Two curved sheet-steel shields stand on a machine's table round a turntable that carries saw blades. One is 240 mm high and the other 125, while the blades lie 215 mm above the table, so hands can still reach them over the top; a fence or light curtain, which the user adds, must keep people away. Three of these parts hold the foot of each shield down. Measured from the turntable's axis, the shield's inner face has a radius of 508 mm, and the table has an M6 thread at 493 mm for each part. The sheet is 2 mm thick and up to 240 mm high. Somebody may lean on its top edge with 100 N, shared by the three. The shields come off for service, so the screw must be reached from above. With six in a machine, we need 360 a year.

The shield has to stay joined to its feet and leave the table with them, so the lug is welded to the sheet and screwed to the table. Laser-cut S235, 5 mm thick, suits both, and the curve costs nothing extra.

Its outer edge is an arc of 508 mm radius, which lies against the sheet without a gap for the weld to fill. From there it reaches 35 mm inwards and is 30 mm wide. The 6.6 mm hole stands 15 mm from the sheet, so an M6 head and its key clear the wall.

Leaning on the shield gives each lug 100 × 240/3 = 8 N m. Across the hole, 23.4 mm of width remains: 8,000/(23.4 × 5²/6) = 82 MPa, well under the steel's yield of 235. The two inner corners are rounded to 4 mm.

CAD program (build123d, mm):

```python
"""Shield lug. The origin is the hole's centre at table level; the turntable's axis stands at x = -493."""

from functools import cache
from build123d import *

CLEAR = {3: 3.4, 4: 4.5, 5: 5.5, 6: 6.6, 8: 9, 10: 11, 12: 13.5}
SHIELD_R, SHIELD_T, LUG_T, LUG_R = 510, 2, 5, 493
CUT = Mode.SUBTRACT


@cache
def make_shield_lug():
    with BuildPart() as lug:
        with BuildSketch():
            RectangleRounded(40, 30, 4)
            with Locations((-LUG_R, 0)):
                Circle(SHIELD_R - SHIELD_T, mode=Mode.INTERSECT)
            Circle(CLEAR[6] / 2, mode=CUT)
        extrude(amount=LUG_T)
    return lug.part


result = make_shield_lug()
```
